A plastic scraper must follow the wall of a freezing barrel as its edge wears. This part pushes it outward from behind.

- The scraper slides in four slots, 6.5 mm wide, in plates 4 mm thick that stand 60 mm apart.
- Slot floors lie at a radius of 33.5 mm, the scraper's back at 37.4 when new.
- Lugs at the scraper's ends, 184.6 mm apart, reach down past the floors.
- Total push on a new scraper: 10 to 50 N, spread along its length.
- It works in sweet, cold mix and is taken out and washed daily, by hand and without tools.
- 600 pieces a year.

There are 3.9 mm between floor and scraper, too little for coils but enough for a wavy strip. It stands on the four floors and touches the scraper at three crests between them, so the push is spread and nothing needs fastening.

I cut it by laser from hard 301 strip, 0.5 mm thick and 6 wide, and bend it with 3 mm radii. The waves are made 4.9 mm high and sit at 3.4. For that 1.5 mm, a 60 mm span gives 4 N if its ends turn freely and 16 N if they're held. The truth lies between, so three waves push with 12 to 48 N. Bending stress stays below 500 MPa, which hard strip takes.

At 184 mm long it just fits between the scraper's lugs, which keep it from creeping endwise. The last 2 mm at each end rise slightly, so the cut edges don't dig into the floors.

CAD program (CadQuery, mm):

```python
"""Scraper spring."""

from math import atan, cos, sin, sqrt
import cadquery as cq

BARREL_BORE = 95
SPIDER_Y = (729, 789, 849, 909)
BLADE = (6, 10)
LEAF_SPRING_T, LEAF_SPRING_FITTED = 0.5, 3.4  # its thickness, and the height of its three waves behind a new scraper


BLADE_TIP = round(sqrt(BARREL_BORE ** 2 - BLADE[0] ** 2) / 2, 1)
BLADE_R = (BLADE_TIP - BLADE[1], BLADE_TIP)
SLOT_FLOOR = BLADE_R[0] - LEAF_SPRING_FITTED - LEAF_SPRING_T
SPIDER_PITCH = SPIDER_Y[1] - SPIDER_Y[0]


def make_scraper_spring():
    """A wavy strip that stands on the slots' floors and bears on the scraper's back between them.

    It is drawn as it sits behind a new scraper. It is made with waves 4.9 high, and is then 182.7 long.
    x is the radius from the barrel's axis; z runs along the barrel, with the plates' middles at SPIDER_Y.
    """
    half, toe = SPIDER_PITCH / 2, 2
    t, r = LEAF_SPRING_T, 3
    slope = atan(LEAF_SPRING_FITTED / half)
    waves = [(SLOT_FLOOR + LEAF_SPRING_FITTED * (k % 2), SPIDER_Y[-1] - k * half) for k in range(2 * len(SPIDER_Y) - 1)]
    toes = [(SLOT_FLOOR + LEAF_SPRING_FITTED * toe / half, y) for y in (SPIDER_Y[-1] + toe, SPIDER_Y[0] - toe)]

    # The strip's two sides, with its ends cut square
    near = [toes[0], *waves, toes[1]]
    far = [
        (toes[0][0] + t * cos(slope), toes[0][1] - t * sin(slope)),
        *[(x + t / cos(slope), z) for x, z in waves],
        (toes[1][0] + t * cos(slope), toes[1][1] + t * sin(slope)),
    ]
    spring = cq.Workplane("XZ").polyline(near + far[::-1]).close().extrude(BLADE[0] / 2, both=True)

    # Insides of the bends, then their outsides
    insides = cq.selectors.BoxSelector(
        (SLOT_FLOOR + t / 2, -BLADE[0], SPIDER_Y[0] - toe / 2),
        (SLOT_FLOOR + LEAF_SPRING_FITTED + t / 2, BLADE[0], SPIDER_Y[-1] + toe / 2),
    )
    spring = spring.edges("|Y").edges(insides).fillet(r)
    return spring.edges("|Y").edges("<X or >X").fillet(r + t)


result = make_scraper_spring()
```
